Please design the bracket that holds the outer end of a milling machine's cross-feed screw on the front of the knee. Datum: the screw's axis, with z = 0 at the outer face of the outer bearing and z pointing out.

The knee's pad lies at z = -23, about 130 wide and 95 high, with a 60 mm bore 100 deep. It has M10 threads 51 to each side and 33 above and below the axis. Two 6204 bearings (20 x 47 x 14), with a 30 mm spacer between them, fill z = -58 to 0. The screw behind them has a 26 mm neck. An 84 mm cap closes the bearings at z = 0 with three M6 screws on a 33 mm radius, at 60, 180 and 300 degrees from the top.

The screw pushes or pulls with 4 kN. The saddle passes over the bracket, so stay within 52 above the axis and 70 to each side. Chips and coolant reach it. We need 300 a year.

The bracket must centre the screw on the knee and take 4 kN both ways. I mill it from continuous-cast GJL-300 bar: the shape is a plate with a round spigot, so a pattern would save little.

The spigot is 59.95 for the 60 bore and reaches to z = -64. The 47 mm bearing bore stops at -58, which leaves a lip 6 thick round a 40 mm hole. Inward thrust shears that lip with 4,000 / (3.14 x 47 x 6) = 4.5 N/mm2. The cap takes the outward pull. Both bearings sit in one bore, so they are in line.

The plate is 94 x 130 x 23, inside the saddle's clearance. Its M10 holes are counterbored 10 deep, so the heads end flush and 13 mm of iron stays under them. The cap's M6 holes fall just outside the 60 mm spigot. They are blind, 14 deep in all, and so stay clear of the joint with the knee.

CAD program (build123d, mm):

```python
"""Cross bracket, from the brief's datum; x points up."""

import math
from typing import NamedTuple
from build123d import *

X, Y, Z = Vector(1, 0, 0), Vector(0, 1, 0), Vector(0, 0, 1)
KNEE_TOP = 872
KNEE_FRONT = -630
TABLE_L = 1245
TABLE_X = -24
TABLE_Y = -338
FLOOR = Location()
KNEE = Pos(0, 0, KNEE_TOP)
SADDLE = Pos(0, TABLE_Y, KNEE_TOP)
RUN = 0.05  # play of a running fit, off the shaft
ADD = Mode.ADD
CUT = Mode.SUBTRACT
AXES = {"X": X, "Y": Y, "Z": Z}


def polar(r, angle):
    return r * math.cos(math.radians(angle)), r * math.sin(math.radians(angle))


def facing(at, way, across=None):
    """A place whose z points along way, and whose x points across."""
    return Plane(origin=at, z_dir=way, x_dir=across).location


def way_of(place):
    return Plane(place).z_dir


def ring_of(count, r, z=0, start=0):
    return [Rot(0, 0, start + 360 * k / count) * Pos(r, 0, z) for k in range(count)]


def square_to(axis, w):
    return {"X": Plane.YZ.offset(w), "Y": Plane.XZ.offset(-w), "Z": Plane.XY.offset(w)}[axis]


def outline(points, plane=Plane.XY):
    """A closed sketch through corners (u, v) or (u, v, radius)."""
    with BuildSketch(plane) as sketch:
        Polygon(*[p[:2] for p in points], align=None)
        for u, v, radius in (p for p in points if len(p) > 2 and p[2]):
            fillet(sketch.vertices().sort_by_distance((u, v, 0))[0], radius)
    return sketch.sketch


def corners(u0, u1, v0, v1, r=0):
    return [(u0, v0, r), (u1, v0, r), (u1, v1, r), (u0, v1, r)]


def prism(axis, points, start, end, mode=ADD):
    extrude(outline(points, square_to(axis, start)), end - start, dir=AXES[axis], mode=mode)


def rod(axis, d, start, end, at=(0, 0), mode=ADD):
    with Locations(square_to(axis, (start + end) / 2).location * Pos(*at)):
        Cylinder(d / 2, abs(end - start), mode=mode)


def bore(axis, d, start, end, at=(0, 0)):
    rod(axis, d, start, end, at, CUT)


def rods(places, d, start, end, mode=ADD):
    """A cylinder along the z of each place."""
    with Locations(*[p * Pos(0, 0, (start + end) / 2) for p in places]):
        Cylinder(d / 2, abs(end - start), mode=mode)


def turned(points, place=FLOOR, mode=ADD):
    """A profile of (radius, z) revolved about the z of a place."""
    plane = Plane(place * Plane.XZ.location)
    revolve(outline(points, plane), Axis(place.position, way_of(place)), mode=mode)


def stepped(start, *steps, hole=0):
    """A shaft or sleeve along z from start; each step is (diameter, z at which it ends)."""
    points, z = [(hole / 2, start)], start
    for d, end in steps:
        points, z = points + [(d / 2, z), (d / 2, end)], end
    turned(points + [(hole / 2, z)])


PITCH = {3: 0.5, 4: 0.7, 5: 0.8, 6: 1, 8: 1.25, 10: 1.5, 12: 1.75, 16: 2, 20: 2.5}
CLEAR = {3: 3.4, 4: 4.5, 5: 5.5, 6: 6.6, 8: 9, 10: 11, 12: 13.5, 16: 17.5}
FLATS = {3: 5.5, 4: 7, 5: 8, 6: 10, 8: 13, 10: 16, 12: 18, 16: 24}
CAP_HEAD = {**FLATS, 5: 8.5}
CAP = "ISO4762"
SUNK = "ISO10642"
HEX = "ISO4017"
PAN = "large pan head screw DIN 921"
BEARINGS = {6000: (10, 26, 8), 6004: (20, 42, 12), 6007: (35, 62, 14), 6008: (40, 68, 15), 6202: (15, 35, 11), 6203: (17, 40, 12),
            6204: (20, 47, 14), 6206: (30, 62, 16), 6807: (35, 47, 7), 7207: (35, 72, 17), 3305: (25, 62, 25.4)}


class Screws(NamedTuple):
    """Like screws. Each place is the middle of the face under a head, or of a countersunk head's top, in the product's frame."""
    kind: str
    d: int
    length: float
    places: list

    def within(self, frame):
        return [frame.inverse() * p for p in self.places]


def clear(screws, frame, sink=0):
    """Clearance holes in the piece that lies at frame; sink is the room over the head's seat."""
    places, d = screws.within(frame), screws.d
    rods(places, CLEAR[d], -screws.length, 1, CUT)
    if screws.kind == SUNK:
        for p in places:
            turned([(0, -1.12 * d), (1.12 * d, 0), (1.12 * d, 1), (0, 1)], p, CUT)
    if sink:
        rods(places, {CAP: CAP_HEAD[d] + 1.5, PAN: 2.5 * d + 1, HEX: 2.5 * d}[screws.kind], 0, sink, CUT)


def tap(screws, frame):
    """Tapped holes in the piece that lies at frame, with the core hole beyond the thread; screws may be a list."""
    holes = []
    for like in screws if isinstance(screws, list) else [screws]:
        d, pitch = like.d, PITCH[like.d]
        with BuildPart() as hole:
            stepped(-like.length - 4 * pitch, (d - pitch, -like.length - 1.5 * pitch), (d, 1))
        holes += [place * hole.part for place in like.within(frame)]
    add(holes, mode=CUT)


LIFT_Y = -210
X_SCREW_Z, Y_SCREW_Z, LIFT_SHAFT_Z = 88, -27, -94  # over the knee's top
TABLE_BRACKET_L, CROSS_PAD, CROSS_BRACKET_T = 35, 21, 23
CROSS_SPACER_L = 30
CROSS_STACK = 2 * BEARINGS[6204][2] + CROSS_SPACER_L
CROSS_SPIGOT = CROSS_STACK + 6
LIFT_ANGLE, LIFT_REACH = 26, 425
LIFT_WAY = Vector(*polar(1, -90 - LIFT_ANGLE), 0)
LIFT_SHAFT = KNEE * facing((0, LIFT_Y, LIFT_SHAFT_Z), LIFT_WAY, -Z)  # from the bevels' apex
X_REACH = TABLE_L / 2 + TABLE_BRACKET_L
X_ENDS = [SADDLE * facing((TABLE_X + s * X_REACH, 0, X_SCREW_Z), s * X, Z) for s in (1, -1)]
Y_END = KNEE * facing((0, KNEE_FRONT - CROSS_PAD - CROSS_BRACKET_T, Y_SCREW_Z), -Y, Z)
Z_END = LIFT_SHAFT * Pos(0, 0, LIFT_REACH) * Rot(0, 0, 180)
FEED_ENDS = [*X_ENDS, Y_END, Z_END]
CAP_T = 10
CAP_SCREWS = Screws(SUNK, 6, 20, [end * p for end in FEED_ENDS for p in ring_of(3, 33, CAP_T, 60)])
CROSS_BRACKET_SCREWS = Screws(CAP, 10, 30, [Y_END * Pos(u * 33, v * 51, -10) for u in (-1, 1) for v in (-1, 1)])

with BuildPart() as bracket:
    prism("Z", corners(-47, 47, -65, 65, 8), -CROSS_BRACKET_T, 0)
    chamfer(bracket.edges().group_by(Axis.Z)[-1], 2)
    rod("Z", 60 - RUN, -CROSS_SPIGOT, 0)
    bore("Z", 40, -CROSS_SPIGOT, 0)
    bore("Z", 47, -CROSS_STACK, 0)
    clear(CROSS_BRACKET_SCREWS, Y_END, sink=10)
    tap(CAP_SCREWS, Y_END)

result = bracket.part
```
